A hand-turned selector ring on a hydraulic cylinder has to click into three places. A spring pushes this pin up against a zigzag track under the ring.

- Guide: a vertical hole, 4.1 mm wide and 30.5 mm deep, in the cylinder's top face.
- Spring below: 3.9 mm outside, 26 mm free, about 3.4 N/mm, and solid at about 15 mm.
- Track: its notches lie 5.0 mm above the face and its crests 0.5 mm above, with straight 36 degree slopes between them.
- The pin must ride over the crests without jamming, settle in the notches without play, and never leave its guide.
- Rainwater can reach it. 1,500 pieces a year.

The track pushes sideways as well as down, so guidance decides the length. At a crest the spring gives about 27 N, and the slope turns that into some 20 N across the pin.

At 13 mm long, the pin still has 8.7 mm in its hole when it stands in a notch, twice what stands out. At a crest it leaves the spring about 18 mm, clear of solid. A pin 3.5 mm longer would press the coils together there and block the ring.

The 4 mm diameter slides with 0.1 mm of play. A 1.6 mm radius rounds the nose, so it touches both slopes of a notch at once and centres the ring, and it rolls over the crests without digging in.

It is a plain turned piece in 303 stainless, passivated, because water gets in beside the ring. The flat lower end rests on the spring.

CAD program (FreeCAD, mm):

```python
"""Detent pin."""

from math import cos, sin, radians
import FreeCAD as App
import Part
from FreeCAD import Vector

DETENT_D = 4
DETENT_L = 13
DETENT_NOSE = 1.6

r = DETENT_D / 2

# The half section of the pin, with the nose radius drawn in
top = Vector(0, 0, 0)
nose_start = Vector(r - DETENT_NOSE, 0, 0)
nose_mid = Vector(
    r - DETENT_NOSE + DETENT_NOSE * cos(radians(45)),
    0,
    -DETENT_NOSE + DETENT_NOSE * sin(radians(45)),
)
nose_end = Vector(r, 0, -DETENT_NOSE)
bottom_edge = Vector(r, 0, -DETENT_L)
bottom = Vector(0, 0, -DETENT_L)

section = Part.Face(Part.Wire([
    Part.LineSegment(top, nose_start).toShape(),
    Part.Arc(nose_start, nose_mid, nose_end).toShape(),
    Part.LineSegment(nose_end, bottom_edge).toShape(),
    Part.LineSegment(bottom_edge, bottom).toShape(),
    Part.LineSegment(bottom, top).toShape(),
]))

pin = section.revolve(Vector(0, 0, 0), Vector(0, 0, 1), 360)

result = pin
Part.show(result)
```
